This sleeve holds the lower check spool and the pilot of an air lock valve, at up to 7 bar. Heights start at the floor of its bore, which is 18 mm wide to 13.6 mm, 19 to 24 mm and 20 above. Two air lines enter through 3 mm high windows at 15.6 and 26 mm; 1.5 mm O-rings must keep them apart and must not rub over a window going in. A second seat rests on the sleeve at 28 mm. The spool, 11.9 mm across, seals upward on a flat face at 12 mm with a 4 by 1.5 mm O-ring. A pressed base, 15.04 mm across and 3 mm thick, keeps the spool in at the foot; six 2 mm holes in it lead the air on to a duct below, which an O-ring must part from the lower line. The pilot, 13.9 mm across with its own O-ring, enters from above, needs 14 mm of room and lifts the spool with a 2 mm pin. 300 a year.

Lands, grooves and a clean flat seat make this a turned part, in brass C360. The pilot bore follows from the other end, then the cross holes.

Outside, the sleeve steps from 17.95 to 18.95 mm with the bore. Each O-ring, at 10.5 and 20.5 mm, therefore passes the windows in a wider bore and is squeezed only at its own land. Necks 4 mm wide at 15.6 and 26 mm carry air all round, and six 2.5 mm holes at each let it in, whatever way the sleeve is turned.

Inside, a 12 mm chamber guides the spool. Above it stands a 2 mm wall with a 4 mm hole, which leaves air room around the pilot's pin. The pilot bore is 14 mm and widens by 0.8 mm before the upper holes, so the pilot's O-ring enters below them.

The lowest 4 mm is slimmer outside, because the pressed base swells it there.

The part in FreeCAD (millimetres):

```python
"""Valve housing."""

import FreeCAD as App
import Part
from FreeCAD import Vector
from math import cos, radians, sin, tan

EDGE, FINE_EDGE = 0.5, 0.2                   # chamfer on seats, spigots and counterbores; on small pieces and thrust faces
FIT = 0.05
GLAND = {1.5: (1.2, 2), 1.78: (1.4, 2.4), 2: (1.6, 2.7), 3: (2.5, 4)}   # O-ring cord: depth and width of its groove
SIX = tuple(range(0, 360, 60))
VALVE_LEAD, VALVE_LEAD_ANGLE = 0.4, 30                               # lead-ins of the bores that O-rings enter
VALVE_D, CHAMBER_D, CHAMBER_H, SEAT_D, SEAT_T, PILOT_D, PILOT_ROOM = 20, 12, 8, 4, 2, 14, 14
HOUSING_BORES = (18, 19)                                             # stepped, so that no O-ring rubs over a window going in
BASE_D = 15
BASE_T = 3
BASE_H = 4
LOWER_SEAT_Z = BASE_H + CHAMBER_H                                    # from the housing's foot
HOUSING_H = LOWER_SEAT_Z + SEAT_T + PILOT_ROOM
WAIST_D, LOWER_WAIST_D, WAIST_W, CROSS_D = 17.5, 16.5, 4, 2.5
HOUSING_SEALS, HOUSING_PORTS = (10.5, 20.5), (15.6, 26)              # from its foot: unclamp line, clamp line
WINDOW_W = 3


def turned(points):
    """Revolves a closed outline, given as (radius, height), about Z."""
    outline = [Vector(r, 0, z) for r, z in points]
    face = Part.Face(Part.makePolygon(outline + outline[:1]))
    return face.revolve(Vector(0, 0, 0), Vector(0, 0, 1), 360)


def groove(face_d, root_d, z, width):
    z0, z1 = z - width / 2, z + width / 2
    return turned([(face_d / 2, z0), (root_d / 2, z0), (root_d / 2, z1), (face_d / 2, z1)])


def shaft_gland(bore_d, cord, z):
    return bore_d, bore_d - 2 * GLAND[cord][0], z, GLAND[cord][1]


VALVE_LEAD_LONG = VALVE_LEAD / tan(radians(VALVE_LEAD_ANGLE))
SLEEVE_R, CHAMBER_R = (VALVE_D - FIT) / 2, CHAMBER_D / 2
FOOT_R, LAND_R = ((bore - FIT) / 2 for bore in HOUSING_BORES)
LAND_Z = HOUSING_PORTS[0] + WAIST_W / 2, HOUSING_PORTS[1] - WAIST_W / 2
PILOT_MOUTH_Z = HOUSING_PORTS[1] - WINDOW_W / 2                      # the pilot's O-ring enters below the cross holes
SKIRT_R = FOOT_R - FINE_EDGE                                         # clear of the bore, where the pressed base swells it
HOUSING_OUTSIDE = [(SKIRT_R - FINE_EDGE, 0), (SKIRT_R, FINE_EDGE), (SKIRT_R, BASE_H), (FOOT_R, BASE_H + EDGE),
                   (FOOT_R, LAND_Z[0]), (LAND_R, LAND_Z[0] + EDGE), (LAND_R, LAND_Z[1]), (WAIST_D / 2, LAND_Z[1]), (WAIST_D / 2, HOUSING_H)]
HOUSING_INSIDE = [(BASE_D / 2 + FINE_EDGE, 0), (BASE_D / 2, FINE_EDGE), (BASE_D / 2, BASE_T), (CHAMBER_R + EDGE, BASE_T), (CHAMBER_R, BASE_T + EDGE),
                  (CHAMBER_R, LOWER_SEAT_Z), (SEAT_D / 2, LOWER_SEAT_Z), (SEAT_D / 2, LOWER_SEAT_Z + SEAT_T), (PILOT_D / 2, LOWER_SEAT_Z + SEAT_T),
                  (PILOT_D / 2, PILOT_MOUTH_Z - VALVE_LEAD_LONG), (PILOT_D / 2 + VALVE_LEAD, PILOT_MOUTH_Z), (PILOT_D / 2 + VALVE_LEAD, HOUSING_H)]
HOUSING_GROOVES = [*[shaft_gland(bore, 1.5, z) for bore, z in zip(HOUSING_BORES, HOUSING_SEALS)],
                   (HOUSING_BORES[0], LOWER_WAIST_D, HOUSING_PORTS[0], WAIST_W)]


def cross_holes(heights):
    """Six round the sleeve at each height, from the neck into the pilot's bore."""
    holes = []
    for a in SIX:
        outward = Vector(cos(radians(a)), sin(radians(a)), 0)
        for z in heights:
            start = outward * SLEEVE_R + Vector(0, 0, z)
            holes.append(Part.makeCylinder(CROSS_D / 2, SLEEVE_R - CHAMBER_R + 1, start, outward * -1))
    return holes


housing = turned([*HOUSING_OUTSIDE, *reversed(HOUSING_INSIDE)])
for each in HOUSING_GROOVES:
    housing = housing.cut(groove(*each))
for hole in cross_holes(HOUSING_PORTS):
    housing = housing.cut(hole)

result = housing.removeSplitter()
Part.show(result)
```
